Bottom plate of a 70 kg indoor robot, 3,000 a year. Origin on the floor between the wheels, front -y; top face at z 35. No welding.

- Four posts stand on it, with M6 threads at (±76, -95), (±128, 36) and (±128, 60). They take the weight; the plate ties their feet.
- Drive wheels, 140 x 44, at x ±185, y 0; their 80 mm brakes reach inward to x ±150. All wheels move up and down.
- Castors sweep 60 mm round (±112, ±170).
- Circuit boards on M3 legs at (±57, -3 and 107) and (±50, -92 and -32).
- Floor sensors with M16 necks at (±180, -118); rubber stops with M5 studs at (±135, -6.7).
- Covers and bumpers need M4 threads at z 62: front face y -238, x ±28 and ±73; rear face y 240, x ±77; side faces x ±204, y ±97. Charging contacts: rear face, x ±60, z 59. Bumper wings: from below at (±182, -165) and (±188, 96).

One steel sheet does it all: S235, 4 mm, laser-cut, bent and powder-coated. At 4 mm an M4 thread has 5.7 turns (4 / 0.7), so covers and bumpers screw straight into the plate and no nuts are needed.

The upright faces are eight tabs bent up from the edge to z 72: two in front, two behind and two on each side. Each is only as wide as its screws need.

The wheels decide the outline. The side bays stop at x 157, 6 mm inside the drive wheels, and step in to 147 beside the brakes. The castor bays leave 63 mm to each side of the swivel and 66 towards the middle. What remains is a broad centre for the boards, with arms out to the side tabs.

Posts and boards are screwed from below through clearance holes of 6.6 and 3.4 mm, so the boards can be freed without reaching in from above.

CAD program (CadQuery, mm):

```python
"""Base plate."""

import math
import cadquery as cq

SKIRT_SCREW_Z, BUMPER_SCREW_X, COVER_SCREW_X, SIDE_SCREW_Y = 62, (73, 77), 28, 97
GUSSET_SCREWS = {-1: (182, -165), 1: (188, 96)}  # hold the bumpers' wings under the base plate
PLATE_Z, PLATE_T = 35, 4  # top of the base plate
TAB_FRONT, TAB_BACK, TAB_SIDE, TAB_TOP = -238, 240, 204, 72
WHEEL_D = 140
AXLE_Z = WHEEL_D / 2
AXLE_FLATS = 12
ROCKER_X, PIVOT, ROCK = 135, (-112, 80), 4.5  # y and z; the swing moves a wheel 15 up or down between the castors
REAR_PIVOT = (48, 55)
CARRIER_W = 30
AXLE_BLOCK = (CARRIER_W, 46, 10)
ROCKER_SPACER = (22, 17, 33)
POST, POST_AT, POST_FEET = (20, 40), (128, REAR_PIVOT[0]), ((0, -12), (0, 12))
PIVOT_POST_AT = (ROCKER_X - CARRIER_W / 2 - 1 - ROCKER_SPACER[2] - POST[0] / 2, -95)  # of its screws
BUFFER_D = 16
BUFFER_H = (10, 25)
CASTOR_X = 112
CASTOR_Y = (-170, 170)
CASTOR_ROOM = (63, 66)  # room to swivel, across and along
CLIFF_AT = {"front": (122, -220), "side": (180, -118), "rear": (122, 217)}  # a floor sensor leads every wheel
NECK_HOLE = 16.2
CONTACT_SCREW_X, CONTACT_SCREW_Z = 60, 59
POWER_BOARD = (124, 120)
POWER_AT = (0, 52)
MOTION_BOARD, MOTION_AT = (110, 70), (0, -62)
BOARD_EDGE = 5
CLEAR = {2.9: 3.2, 3: 3.4, 3.5: 4, 4: 4.5, 5: 5.5, 6: 6.6}  # clearance holes


def both(points):
    """Points on the right, and their twins on the left."""
    return [(side * p[0], *p[1:]) for p in points for side in ((1, -1) if p[0] else (1,))]


def mirrored(half):
    """A whole outline from its right half."""
    return [*half, *((-p[0], *p[1:]) for p in half[::-1] if p[0])]


def outline(workplane, corners):
    """A closed wire through corners (u, v) or (u, v, radius), the first of them sharp."""
    wire = workplane.moveTo(*corners[0][:2])
    for before, here, after in zip(corners, corners[1:], [*corners[2:], corners[0]]):
        at, r = cq.Vector(*here[:2]), here[2] if len(here) > 2 else 0
        if not r:
            wire = wire.lineTo(at.x, at.y)
            continue
        a, b = ((cq.Vector(*p[:2]) - at).normalized() for p in (before, after))
        half = a.getAngle(b) / 2
        start, end = at + a * (r / math.tan(half)), at + b * (r / math.tan(half))
        middle = at + (a + b).normalized() * (r * (1 / math.sin(half) - 1))
        wire = wire.lineTo(start.x, start.y).threePointArc((middle.x, middle.y), (end.x, end.y))
    return wire.close()


def bent(plane, edge, start, end):
    """A tab of sheet bent up at the plate's edge, with one thickness inside radius."""
    way = math.copysign(1, edge)
    root, inside = edge - way * (2 * PLATE_T + 2), edge - way * PLATE_T
    corners = [
        (root, PLATE_Z - PLATE_T),
        (edge, PLATE_Z - PLATE_T, 2 * PLATE_T),
        (edge, TAB_TOP),
        (inside, TAB_TOP),
        (inside, PLATE_Z, PLATE_T),
        (root, PLATE_Z),
    ]
    return outline(cq.Workplane(plane).workplane(offset=start), corners).extrude(end - start)


def board_holes(size, at=(0, 0)):
    return [
        (at[0] + i * (size[0] / 2 - BOARD_EDGE), at[1] + j * (size[1] / 2 - BOARD_EDGE))
        for i in (-1, 1)
        for j in (-1, 1)
    ]


def buffer_at():
    """The foot of the right-hand buffer whose rim meets the axle block at full swing."""
    tip = PLATE_Z + BUFFER_H[0]
    face, swing = AXLE_Z - AXLE_FLATS / 2 - AXLE_BLOCK[2], math.radians(ROCK)
    reach = abs(tip - PIVOT[1] - (face - PIVOT[1]) / math.cos(swing)) / math.tan(swing)
    return ROCKER_X, round(PIVOT[0] + reach - BUFFER_D / 2, 1)


def post_feet():
    """The screws that hold the four posts to the base plate."""
    return both([PIVOT_POST_AT, *((POST_AT[0] + x, POST_AT[1] + y) for x, y in POST_FEET)])


def castor_bay(way, tab, edge, horn):
    """The right-hand cut-out in which the front or the rear castor swivels, from the tab's end to the plate's side."""
    inner, outer, near = CASTOR_X - CASTOR_ROOM[0], CASTOR_X + CASTOR_ROOM[0], CASTOR_Y[1] - CASTOR_ROOM[1]
    corners = [
        (tab, edge, 0), (tab, edge - 2, 0), (inner, 208, 40), (inner, near, 60), (outer, near, 60),
        (outer, horn, 4), (186, horn, 4), (TAB_SIDE - 2 * PLATE_T, horn - 26, 40),
    ]
    return [(x, way * y, r) for x, y, r in corners]


t, under = PLATE_T, PLATE_Z - PLATE_T
front, back, side = TAB_FRONT + 2 * t, TAB_BACK - 2 * t, TAB_SIDE - 2 * t
wheel_bay = [
    (side, -78, 2), (157, -78, 6), (157, -36, 3), (147, -36, 4),
    (147, 36, 4), (157, 36, 3), (157, 74, 6), (side, 74, 2),
]
front_tab, rear_tab = (x + 7 for x in BUMPER_SCREW_X)
plan = mirrored([*castor_bay(-1, front_tab, -front, 186), *wheel_bay, *castor_bay(1, rear_tab, back, 170)[::-1]])

plate = outline(cq.Workplane("XY", origin=(0, 0, under)), plan).extrude(t)
for hand in (1, -1):
    plate = plate.union(bent("YZ", TAB_FRONT, hand * 16, hand * front_tab))
    plate = plate.union(bent("YZ", TAB_BACK, hand * 50, hand * rear_tab))
    for y in (SIDE_SCREW_Y, -SIDE_SCREW_Y):
        plate = plate.union(bent("XZ", hand * TAB_SIDE, y - 13, y + 13))

# holes through the plate
for places, d in (
    (both(GUSSET_SCREWS.values()), 4),
    (both([buffer_at()]), 5),
    (post_feet(), CLEAR[6]),
    (both([CLIFF_AT["side"]]), NECK_HOLE),
    ([*board_holes(POWER_BOARD, POWER_AT), *board_holes(MOTION_BOARD, MOTION_AT)], CLEAR[3]),
):
    plate = plate.cut(cq.Workplane("XY").pushPoints(places).circle(d / 2).extrude(40))

# M4 holes in the tabs
front_holes = (
    cq.Workplane("XZ", origin=(0, TAB_FRONT, 0))
    .pushPoints(both([(x, SKIRT_SCREW_Z) for x in (COVER_SCREW_X, BUMPER_SCREW_X[0])]))
    .circle(2)
    .extrude(-(t + 1))
)
rear_holes = (
    cq.Workplane("XZ", origin=(0, TAB_BACK, 0))
    .pushPoints(both([(BUMPER_SCREW_X[1], SKIRT_SCREW_Z), (CONTACT_SCREW_X, CONTACT_SCREW_Z)]))
    .circle(2)
    .extrude(t + 1)
)
side_holes = (
    cq.Workplane("YZ", origin=(-TAB_SIDE, 0, 0))
    .pushPoints(both([(SIDE_SCREW_Y, SKIRT_SCREW_Z)]))
    .circle(2)
    .extrude(2 * TAB_SIDE)
)
plate = plate.cut(front_holes).cut(rear_holes).cut(side_holes)

result = plate
```
